A floor robot has two push buttons on its top. Each passes a finger's push to a small switch on a board below. Heights are from the underside of the deck, on the button's axis.

- The deck is 2.5 mm thick and carries a trim strip whose top lies at +3.7. Both have a round hole of 18.4.
- The switch's plunger, 3.5 across, ends at -0.4. It travels 0.25 and clicks at 1.6 N.
- The switch's body is 6 x 6 and ends at -1.2. The board's face is at -4.7.
- Screw bosses leave a radius of 13 free under the deck.
- The button is put in from below, before the board, and must not come out upward.
- It should be found by touch and sit almost level with the strip.
- Indoor use, damp fingers.
- 400,000 a year.

The switch supplies the spring and the click, so the button needs only a cap, a stop and a foot. One injection moulding in PC does all three, and PC stands up to fingers.

The cap is 18 across at its brim, which leaves 0.2 all round in the hole. It tapers by 0.05 toward the top for draft. Its top lies at +3.9, 0.2 proud of the strip, and a shallow ring groove marks it for the finger. At full travel it ends 0.05 below the strip.

A flange 21 across and 1 thick lies 0.3 under the deck. It overlaps the hole by 1.3 on each side, so the button is trapped once the board is in.

A central stud, 2.4 across at its foot, reaches down to -0.4 and rests on the plunger. The cap is hollow round the stud, which clears the switch's body and keeps the walls near 1.6.

CAD program (FreeCAD, mm):

```python
"""Button."""

import FreeCAD as App
import Part
from FreeCAD import Vector

DECK_Z = 73
BUTTON_D = 18
BUTTON_TOP = 76.9
BUTTON_FREE = 0.3
PCB_T = 1.6
KEY_Z = 66.7
TACT_H = 4.3


def turned(points):
    """A profile of (radius, z), revolved about the upright axis."""
    outline = Part.makePolygon([Vector(x, 0, z) for x, z in points + points[:1]])
    return Part.Face(outline).revolve(Vector(0, 0, 0), Vector(0, 0, 1), 360)


def make_button():
    r, top, brim, foot = BUTTON_D / 2, BUTTON_TOP - DECK_Z, -BUTTON_FREE, KEY_Z + PCB_T + TACT_H - DECK_Z
    return turned([(0, top), (r - 1.6, top), (r - 1.3, top - 0.3), (r - 1, top), (r - 0.4, top), (r - 0.05, top - 0.4), (r, brim), (r + 1.5, brim), (r + 1.5, brim - 1), (r - 1.5, brim - 1),
                   (r - 1.6, top - 1.7), (1.3, top - 1.7), (1.2, foot), (0, foot)])


result = make_button()
Part.show(result)
```
